Where an upper rung meets a leg of a spraying drone, this joint also hangs one corner of the tank. Its datum is the crossing of the two axes, which are square to each other: the 20 mm leg runs through, the 18 mm rung ends 15 mm from the leg's axis, and the tank's 13 mm wide metal insert faces the leg 20 mm inboard. An M4 bolt comes from outboard, square to both axes, through a slot in the leg 6.2 mm along the rung by 4.2 mm, into the insert. The two inserts on a side can be 1.9 mm nearer or farther apart than intended. Each corner carries 125 N downward in a hard landing, with the leg leaning 20 degrees, amid spray and rinse water. The yearly need of 8,000 covers front and rear corners.

Three directions meet here, and 8,000 a year justify a mould with side cores. I use PA6-GF30, which is stiff and needs no paint.

A collar 34 mm long and 25.2 mm across holds the leg, and a branch reaches 32 mm along the rung, so the rung has 17 mm of seat. Both seats are moulded small and bored to 20.1 and 18.1 mm, because moulded bores vary too much for a close fit.

A round boss reaches inboard to 20 mm and meets the insert; a thin web stiffens it along the leg. A pad on the outer side gives the bolt's washer a flat face at 14 mm.

The bolt passes slots of 6.2 × 4.2 mm, like the leg's. Each lets it shift 1.1 mm either way, so a pair takes up 2.2 mm against the 1.9 mm scatter. The clamp is symmetrical along the leg, so turned over it fits the other corner.

The part in CadQuery (millimetres):

```python
"""Tank clamp. The upper rung's tee, with a pad that the tank is bolted to."""

from math import radians, tan
import cadquery as cq

BORE_SLOPE = 0.6  # the bolt's slots, in degrees
SEAT_PLAY = 0.1  # a bored seat over its tube
DRILL_POINT = 118
LEG_D = 20
RUNG_D = 18
TEE_SEAT = 14
RUNG_TEE_R, RUNG_TEE_HALF, RUNG_BRANCH, RUNG_START = 12.6, 17, 32, 15
CLAMP_PAD = 20  # from the leg's axis to the tank's insert
HANG_SLOT = (6.2, 4.2)  # through leg and clamp, along the rung: a pair takes up 2.2 either way in the distance of the tank's hanger inserts


def turned(profile, plane):
    """A closed profile (radius, height) revolved about the plane's y axis."""
    return cq.Workplane(plane).polyline(profile).close().revolve(360, (0, 0), (0, 1))


def spindle(steps, plane):
    """A solid of revolution through steps (radius, height)."""
    return turned([(0, steps[0][1]), *steps, (0, steps[-1][1])], plane)


def barrel(r, start, end, plane):
    return spindle([(r - 0.8, start), (r, start + 1.5), (r, end - 1.5), (r - 0.8, end)], plane)


# The tee's barrels, the screw pad and the tank's pad
clamp = (
    barrel(RUNG_TEE_R, -RUNG_TEE_HALF, RUNG_TEE_HALF, "XZ")
    .union(barrel(RUNG_D / 2 + 2.2, 0, RUNG_BRANCH, "XY"))
    .union(spindle([(6, LEG_D / 2), (5, TEE_SEAT)], "YX"))
    .union(spindle([(7, -8), (6.5, -CLAMP_PAD)], "YX"))
)

# The rib behind the tank's pad
rib = (
    cq.Workplane("YZ")
    .workplane(offset=-CLAMP_PAD + 1)
    .rect(2.6, 10)
    .workplane(offset=CLAMP_PAD - 12)
    .rect(3, 30)
    .loft(ruled=True)
)
clamp = clamp.union(rib)

# The leg's bore, and the narrower passage from it to the rung's seat
clamp = clamp.cut(
    cq.Workplane("XY").circle((LEG_D + SEAT_PLAY) / 2).extrude(RUNG_TEE_HALF + 1, both=True)
)
clamp = clamp.cut(spindle([(RUNG_D / 2 - 3.3, 0), (RUNG_D / 2 - 3, RUNG_START)], "XY"))

# The rung's seat, with the drill's point at its floor
seat_r = (RUNG_D + SEAT_PLAY) / 2
point = seat_r * tan(radians(90 - DRILL_POINT / 2))
clamp = clamp.cut(
    turned(
        [(0, RUNG_START - point), (seat_r, RUNG_START), (seat_r, RUNG_BRANCH), (0, RUNG_BRANCH)],
        "XY",
    )
)

# The bolt's slots, widening outward
for side, length in ((1, TEE_SEAT), (-1, CLAMP_PAD)):
    plane = cq.Plane(origin=(side * (LEG_D / 2 - 1), 0, 0), xDir=(0, 1, 0), normal=(side, 0, 0))
    clamp = clamp.cut(cq.Workplane(plane).slot2D(*HANG_SLOT).extrude(length, taper=-BORE_SLOPE))

result = clamp
```
